A flat seal is wanted between a drive's cast electronics housing and its rear cover, for IP54. Datum: underside and centre plane.

The joint is 57.2 mm wide and 86 mm high. M3 screws stand at x = ±24, at heights 4.6 and 70, so the cover overhangs the upper pair by 16 mm. Round each screw the cover has a metal stop of 2.4 mm radius that closes the joint to 0.8 mm. The stops run out to the corners at the bottom and to the sides at the top.

The housing's opening starts at height 3 and is 49.6 mm wide from the lower bosses up to height 61.8, and 40 mm wide above, up to height 82. The lower bosses reach 4.2 mm inward and upward from their screws. The cover is a 3 mm aluminium casting and must not bow. Its hollow runs from height 4.2 to 80.8. It is 48.8 mm wide between heights 9 and 65.6, and 39.2 mm wide below and above. Splash and dust outside. Quantity: 5,000 a year.

The stops set the squeeze: 1 mm sheet closed to 0.8 mm is 20%. Nitrile is a usual gasket rubber, and a steel-rule die cuts the shape from sheet at little tool cost.

The seal is a 3 mm band. It passes inside all four screws, so their holes need no sealing of their own, and notches of 2.5 mm radius clear the stops. The gap is only 0.1 mm, and a steel-rule die holds about ±0.25 mm in rubber, so the edge has to be pressed clear of each stop before the cover is closed. Rubber caught under a stop would hold the joint open.

Above the upper screws there is metal enough for a wide gasket. I keep the even 3 mm band along the outer edge there, because solid corners would push harder on the 16 mm overhang and bend the cover away. Some loss of squeeze at the middle of the top edge remains and has to be tested.

Beside the upper screws the housing's opening leaves only 1.5 mm of the band seated, and beside the lower ones 1.7 mm. Below the upper screws the cover's hollow leaves 1.7 mm too. Those are the places to watch in the spray test.

CAD program (FreeCAD, mm):

```python
"""Rear cover gasket. An even band all round, so that it stays soft where the cover overhangs its upper screws.
Drawn flat: heights, which the names call z, run along y from the underside."""

import FreeCAD as App
import Part
from FreeCAD import Vector

BODY = 57.2
HALF = BODY / 2  # also a height that parts the lower screws from the upper ones
GASKET = 1
GASKET_BAND = 3
HOUSING_H = 86
BACK_SCREW_X = 24
BACK_SCREW_ZS = (4.6, 70)
BACK_NOTCH = 2.5


def mirrored(right):
    return right + [(-p[0], *p[1:]) for p in right[::-1]]


BACK_SCREWS = [(x, z) for x in (-BACK_SCREW_X, BACK_SCREW_X) for z in BACK_SCREW_ZS]


def outline(points):
    """A face with square corners; the third number of each point rounds that corner."""
    corners = [Vector(x, y, 0) for x, y, radius in points]
    arcs = []
    for i, corner in enumerate(corners):
        radius = points[i][2]
        back = (corners[i - 1] - corner).normalize()
        ahead = (corners[(i + 1) % len(corners)] - corner).normalize()
        inward = back + ahead
        centre = corner + inward * radius
        middle = centre - inward * (radius / inward.Length)
        arcs.append(Part.Arc(corner + back * radius, middle, corner + ahead * radius))
    edges = []
    for i, arc in enumerate(arcs):
        edges.append(Part.LineSegment(arcs[i - 1].EndPoint, arc.StartPoint).toShape())
        edges.append(arc.toShape())
    return Part.Face(Part.Wire(edges))


def rounded_rectangle(x, y, width, height, radius):
    """A rectangle from its lower left corner."""
    return outline([(x, y, radius), (x + width, y, radius), (x + width, y + height, radius), (x, y + height, radius)])


def back_opening(inset, pad):
    """The inside of the gasket, round its four screws."""
    x, post, (low, high) = HALF - inset, BACK_SCREW_X - pad, BACK_SCREW_ZS
    above = high + pad
    lower = [(post, inset, 1), (post, low + pad, pad - 0.8), (x, low + pad, 1), (x, high - pad, 1), (post, high - pad, pad - 0.8)]
    upper = [(post, above, pad - 0.8), (x, above, 1), (x, HOUSING_H - inset, 1)]
    return outline(mirrored(lower + upper))


def back_corners(reach):
    """A field at each screw of the rear cover: the lower ones open to their corner, the upper ones to their side."""
    fields = []
    for x, z in BACK_SCREWS:
        height = 16 if z < HALF else 2 * reach + 0.4
        left = x - reach if x > 0 else x + reach - 16
        bottom = z + reach - height if z < HALF else z - height / 2
        fields.append(rounded_rectangle(left, bottom, 16, height, reach))
    return fields


up = Vector(0, 0, GASKET)
gasket = rounded_rectangle(-HALF, 0, BODY, HOUSING_H, 0.6).extrude(up)
gasket = gasket.cut(back_opening(GASKET_BAND, BACK_NOTCH + GASKET_BAND).extrude(up))
for field in back_corners(BACK_NOTCH):
    gasket = gasket.cut(field.extrude(up))

result = gasket
Part.show(result)
```
